A ball nut's bearing must stand over a pulley that turns in a pocket of a robot's forearm. Datum: shaft axis, deck z = 0, x toward the elbow.
- The pocket has radius 37 round the axis and narrows toward +x, so only the deck beside it can carry.
- Deck: M4 threads at (23, ±38) and (40, ±40.5); 4 mm dowels, 6 high, at (31.5, ±39.5).
- Bearing: body 48 across, reaching 15 down; flange 64, seated at z = 29; six M4 on a 56 circle, first at 30°.
- The nut inside reaches down to z = 7.
- Load: 250 N up or down on the axis.
- Room: 33 ahead of the axis; a wheel turns above z = 30.7 from x = 36 on.
- The bearing must line up with a second nut below. 1,000 a year.

Because the pocket takes away the deck under the axis, the carrier is a cantilever: a solid block 29 mm high, whose wider rear part rests on the deck on both sides of the pocket.

With 250 N upward it tips about its rear edge at x = 45. The front screws, 22 mm from that edge, then take at most 250 x 45 / 22 / 2 = 256 N each, which is light for M4.

It is milled from 6061-T6 plate. The 48 mm bore and the dowel holes are cut in one set-up, which lines the bearing up with the nut below. One dowel has a reamed hole. The other, 79 mm away, has a slot of 5 x 4.02 that points at the first, so small errors in their distance don't bind.

The front is a round of radius 32, equal to the bearing's flange. That leaves 8 mm round the bore, and 2 mm on each side of the M4 threads.

The part in build123d (millimetres):

```python
"""Nut carrier. Bridges the roll pulley and seats the ball nut's bearing ring. One dowel centres it, and the other clocks it in a slot"""

import functools
from math import acos, atan2, cos, degrees, dist, radians, sin, tan
from build123d import *

PITCH = {3: 0.5, 4: 0.7, 5: 0.8, 6: 1.0}
CLEAR = {3: 3.4, 4: 4.5, 5: 5.5, 6: 6.6, 8: 9.0}
DRILL_POINT = 140
LEAD_IN = 0.5
DOWEL_D = 4
DOWEL_HOLE = 6.3
REAM_STOCK = 0.2
DOWEL_SLOT = (5, DOWEL_D + 0.02)  # a dowel that only clocks its piece stands in a slot, which points at the pilot or dowel that centres it


def polar(r, angle, centre=(0, 0)):
    return (centre[0] + r * cos(radians(angle)), centre[1] + r * sin(radians(angle)))


def ring(d, count, start=0):
    return [polar(d / 2, start + 360 * k / count) for k in range(count)]


def both_sides(points):
    return [(x, side * y) for x, y in points for side in (-1, 1)]


def closed(half):
    """A half outline on the -y side, and its mirror image."""
    return [*half, *[(c[0], -c[1], *c[2:]) for c in reversed(half)]]


DECK_THREAD = 10
RING_D = 48
RING_CIRCLE = 56
CARRIER_H, CARRIER_HOLES, CARRIER_DOWELS = 29, both_sides([(23, 38), (40, 40.5)]), both_sides([(31.5, 39.5)])
CARRIER_OUTLINE = closed([(-32, -32, 32), (8, -32, 7), (16, -41, 4), (45, -45.5, 4)])
BALL_RING_HOLES = ring(RING_CIRCLE, 6, 30)


def rounded(corners):
    """A polygon whose corners (x, y, radius) are rounded."""
    ends = []
    for before, corner, after in zip(corners[-1:] + corners[:-1], corners, corners[1:] + corners[:1]):
        tip, r = Vector(*corner[:2]), corner[2] if len(corner) > 2 else 0
        back, on = (Vector(*before[:2]) - tip).normalized(), (Vector(*after[:2]) - tip).normalized()
        half = acos(max(back.dot(on), -1)) / 2
        ends.append((tip + back * r / tan(half), tip + (back + on).normalized() * (r / sin(half) - r), tip + on * r / tan(half)) if r else (tip, None, tip))
    with BuildSketch() as sketch:
        with BuildLine():
            for (start, middle, end), following in zip(ends, ends[1:] + ends[:1]):
                if middle is not None:
                    ThreePointArc(start, middle, end)
                if (following[0] - end).length > 1e-6:
                    Line(end, following[0])
        make_face()
    face = sketch.face()
    return face if face.normal_at().Z > 0 else -face


def chamfered(corners):
    """A half section (radius, z, chamfer) with its chamfers cut."""
    points = []
    for before, corner, after in zip(corners[-1:] + corners[:-1], corners, corners[1:] + corners[:1]):
        cut = corner[2] if len(corner) > 2 else 0
        points += [tuple(c + (o - c) * cut / dist(corner[:2], other[:2]) for c, o in zip(corner[:2], other)) for other in (before, after)] if cut else [corner[:2]]
    return points


def half_section(corners):
    return Plane.XZ * rounded(chamfered(corners))


def level(z, points=((0, 0),), up=True):
    """Places at height z that look up or down."""
    return [Location((x, y, z), (0 if up else 180, 0, 0)) for x, y in points]


def drilled_depth(d, depth):
    return depth + 3 * PITCH[d]


@functools.cache
def tapped(d, depth):
    """A blind tapped hole below z = 0, with its tap drill's run-out and point."""
    core, end = (d - PITCH[d]) / 2, drilled_depth(d, depth)
    with BuildPart() as hole:
        revolve(half_section([(0, 0), (d / 2, 0), (d / 2, -depth), (core, -depth), (core, -end), (0, -end - core / tan(radians(DRILL_POINT / 2)))]), Axis.Z)
    return hole.part


@functools.cache
def bored(d, depth, lead_in=0):
    """A flat-bottomed hole below z = 0."""
    mouth = [(d / 2 + lead_in, 0), (d / 2, -lead_in)] if lead_in else [(d / 2, 0)]
    with BuildPart() as hole:
        revolve(half_section([(0, 0), *mouth, (d / 2, -depth), (0, -depth)]), Axis.Z)
    return hole.part


def dowel_hole():
    """Blind and reamed, with its drill's run-out and point."""
    core, end = (DOWEL_D - REAM_STOCK) / 2, DOWEL_HOLE + 1
    with BuildPart() as hole:
        revolve(half_section([(0, 0), (DOWEL_D / 2, 0), (DOWEL_D / 2, -DOWEL_HOLE), (core, -DOWEL_HOLE), (core, -end), (0, -end - core / tan(radians(DRILL_POINT / 2)))]), Axis.Z)
    return hole.part


def dowel_slot(at, toward):
    """The outline of the slot for a dowel at that place."""
    with BuildSketch() as slot:
        with Locations(at):
            SlotOverall(*DOWEL_SLOT, rotation=degrees(atan2(toward[1] - at[1], toward[0] - at[0])))
    return slot.face()


CUT = Mode.SUBTRACT

with BuildPart() as carrier:
    extrude(rounded(CARRIER_OUTLINE), CARRIER_H)
    with Locations((0, 0, CARRIER_H)):
        add(bored(RING_D, CARRIER_H, LEAD_IN), mode=CUT)
        with Locations(*BALL_RING_HOLES):
            add(tapped(4, DECK_THREAD), mode=CUT)
    with Locations(*CARRIER_HOLES):
        Hole(CLEAR[4] / 2)
    with Locations(*level(0, CARRIER_DOWELS, up=False)):
        add(dowel_hole(), mode=CUT)
    extrude(dowel_slot(*CARRIER_DOWELS), DOWEL_HOLE, dir=(0, 0, 1), mode=CUT)

result = carrier.part
```
